Each microscope has two of these, so 6,000 a year. The tube carries an eyepiece at the right distance from the optics. Datum: the top of a 4 mm aluminium lid, tapped M24 x 0.75, with a 20 mm wide prism below it.

A plastic cover lies over the lid, its outer face at 2.6 mm. The tube swings in a 29.2 mm wide slot in that cover, and should hide the slot's edges around it. The eyepiece has a 29.96 mm barrel, 22 mm long, under a 41 mm shoulder that must rest at 81.5 mm. It must be lockable by hand, and come out for cleaning. Someone will lean on it: allow 50 N sideways, 115 mm above the lid. The inside must not glare.

Everything here is round and concentric, so the tube is turned from 6061 aluminium and anodised black, inside as well.

Its foot screws into the lid with M24 x 0.75. A 26 mm neck runs through the cover's slot with 1.6 mm free on each side, and a 41 mm flange begins at 3.2 mm, just clear of the cover, to hide the slot's edges.

The weakest section is the thread's relief, 23 mm outside and 21 mm inside. There 50 N x 115 mm = 5.8 N m gives 5,800 / 364 = 16 MPa, far below the alloy's yield.

The bore is 21 mm at the foot, wider than the prism's 20 mm, and opens to 25 mm above. The top 24 mm is bored to 30 mm for the eyepiece, 2 mm deeper than its barrel, so the shoulder rests on the rim and sets the focus. The wall there is thickened to 5.5 mm by a 41 mm collar, which gives an M3 locking screw enough thread.

CAD program (FreeCAD, mm):

```python
"""Eyepiece tube."""

import FreeCAD as App
import Part
from FreeCAD import Vector

ARM_THREAD = 24
TUBE_NECK_D = 26
EYEPIECE_D = 30
TUBE_L = 81.5
TUBE_COLLAR_D = 41
TUBE_COLLAR_Z = 63
LOCK_DROP = 4.5
LOCK_THREAD = 3
TUBE = [(ARM_THREAD - 0.8, -3.9), (ARM_THREAD, -3.5), (ARM_THREAD, -1.1), (ARM_THREAD - 1, -1.1), (ARM_THREAD - 1, 0), (TUBE_NECK_D, 0), (TUBE_NECK_D, 3.2), (41, 3.2), (41, 4), (35.5, 9),
        (35.5, TUBE_COLLAR_Z), (TUBE_COLLAR_D - 1, TUBE_COLLAR_Z), (TUBE_COLLAR_D, TUBE_COLLAR_Z + 0.5), (TUBE_COLLAR_D, TUBE_L - 0.5), (TUBE_COLLAR_D - 1, TUBE_L)]
TUBE_BORE = [(21, -3.9), (21, 8), (25, 8), (25, TUBE_L - 24), (EYEPIECE_D, TUBE_L - 24), (EYEPIECE_D, TUBE_L - 0.5), (EYEPIECE_D + 1, TUBE_L)]

points = [Vector(d / 2, 0, z) for d, z in TUBE + TUBE_BORE[::-1]]
profile = Part.Face(Part.makePolygon(points + points[:1]))
blank = profile.revolve(Vector(0, 0, 0), Vector(0, 0, 1), 360)

lock_hole = Part.makeCylinder(
    LOCK_THREAD / 2,
    TUBE_COLLAR_D / 2 + 0.5,
    Vector(0, 0, TUBE_L - LOCK_DROP),
    Vector(1, 0, 0),
)

result = blank.cut(lock_hole)
Part.show(result)
```
